- Holds the power and signal sockets behind a robot's foot and shields their wiring from dust and knocks.
- Datum: centre of the outer rear face; x across, y up, z forward.
- Power socket at (−120, 8): body 34 × 96, M4 screws at ±16, ±55. Signal socket at (60, 0): body Ø28, M4 screws at ±16, ±16.
- It hangs on a collar whose lip is 394 wide, with its top at y = 86 and its underside at y = −84. The lip ends at z = 129, and its step face is at z = 147. A foam seal there squeezes to 2.
- M6 threads in the lip's top at x = 0 and ±150, z = 138.
- Separate end plates, 172 high, are welded in between x = ±198 and ±200.
- One M6 earth screw near the power socket.
- A guard passes at y = 114; the floor is at y = −98.
- Yearly need: 2,000.

Three sides of a box with flat cut-outs make a channel, so it is laser-cut from 2 mm DC01 and folded twice. A casting would need a die for a shape that two bends give.

The channel is 400 mm long and 176 mm high outside, which leaves 172 mm inside. Its upper flange rests on the lip, with 2 mm of play below. The flanges are 145 mm deep and stop 2 mm short of the step face, where the squeezed foam fills the gap.

The power cut-out is 36 × 98 mm and the signal hole 30 mm, so each socket body has 1 mm all round. The eight socket holes are 5.4 mm and take clinch nuts, because 2 mm of sheet is too thin for a good M4 thread.

Three 7 mm holes in the upper flange meet the lip's threads and are reached from above while the guard is off, as it leaves only 26 mm over the flange. The earth hole lies at (−40, 50), beside the power socket. Both bends have a 2 mm inside radius.

The part in FreeCAD (millimetres):

```python
"""Connector box. The directions keep the robot's names: here UP (+z) is the box's forward, LEFT (+y) its up and FORE (+x) its across."""

import FreeCAD as App
import Part
from FreeCAD import Vector

UP, DOWN, FORE, LEFT = (Vector(*v) for v in ((0, 0, 1), (0, 0, -1), (1, 0, 0), (0, 1, 0)))


def spots(at, out, pairs):
    """Points on the face through at; pairs are (x, y), (x, z) or (y, z), whichever lie in it."""
    u, v = (LEFT, UP) if out.x else (FORE, UP) if out.y else (FORE, LEFT)
    return [Vector(*at) + u * a + v * b for a, b in pairs]


def corners(a, b):
    return [(a, b), (-a, b), (-a, -b), (a, -b)]


CLEAR = {3: 3.4, 4: 4.5, 5: 5.5, 6: 6.6, 8: 9, 10: 11, 12: 13.5, 16: 17.5}
CLINCH_HOLE = 5.4
BASE_REAR = -390
COLLAR_DEPTH = 56
BOX_SIZE = (396, 172)
BOX_REAR = -594
SHEET = 2
BOX_SCREWS = (-150, 0, 150)
POWER_SOCKET, SIGNAL_SOCKET = (-120, 8), (60, 0)  # across and up on the rear panel
POWER_CUTOUT, SIGNAL_CUTOUT, POWER_SCREWS, SIGNAL_SCREWS = (36, 98, 3), 30, corners(16, 55), corners(16, 16)
GASKET = 1


def cutters(at, out, d, depth):
    """The metal that a machined feature takes away."""
    return [Part.makeCylinder(d / 2, depth + 2, p + out * 2, out * -1) for p in at]


LIP_SCREW = 9
BOX_SEAL = 2
BOX_DEPTH = BASE_REAR - GASKET - COLLAR_DEPTH - BOX_SEAL - BOX_REAR


def trough(wide, half, start, end, radius):
    """A block along x with its two long lower edges rounded."""
    block = Part.makeBox(2 * wide, 2 * half, end - start, Vector(-wide, -half, start))
    lower = [e for e in block.Edges if abs(e.CenterOfMass.x) < 0.01 and abs(e.CenterOfMass.z - start) < 0.01]
    return block.makeFillet(radius, lower)


def box_cutouts():
    width, height, radius = POWER_CUTOUT
    x, y = POWER_SOCKET
    power = Part.makeBox(width, height, SHEET + 2, Vector(x - width / 2, y - height / 2, -1))
    power = power.makeFillet(radius, [e for e in power.Edges if abs(e.CenterOfMass.z - SHEET / 2) < 0.01])
    signal = Part.makeCylinder(SIGNAL_CUTOUT / 2, SHEET + 2, Vector(*SIGNAL_SOCKET, -1))
    return [power, signal]


BOX_SOCKET_HOLES = cutters(spots((*POWER_SOCKET, 0), UP, POWER_SCREWS) + spots((*SIGNAL_SOCKET, 0), UP, SIGNAL_SCREWS), DOWN, CLINCH_HOLE, SHEET + 1)
BOX_EARTH_HOLE = cutters([Vector(-40, 50, 0)], DOWN, CLEAR[6], SHEET + 1)
BOX_TOP_HOLES = cutters([Vector(x, BOX_SIZE[1] / 2 + SHEET, BOX_DEPTH + BOX_SEAL - LIP_SCREW) for x in BOX_SCREWS], LEFT, 7, SHEET + 1)

wide, high = (v / 2 + SHEET for v in BOX_SIZE)
box = trough(wide, high, 0, BOX_DEPTH, 2 * SHEET)
box = box.cut(trough(wide + 1, high - SHEET, SHEET, BOX_DEPTH + 1, SHEET))
box = box.cut(box_cutouts() + BOX_SOCKET_HOLES + BOX_EARTH_HOLE + BOX_TOP_HOLES)

result = box
Part.show(result)
```
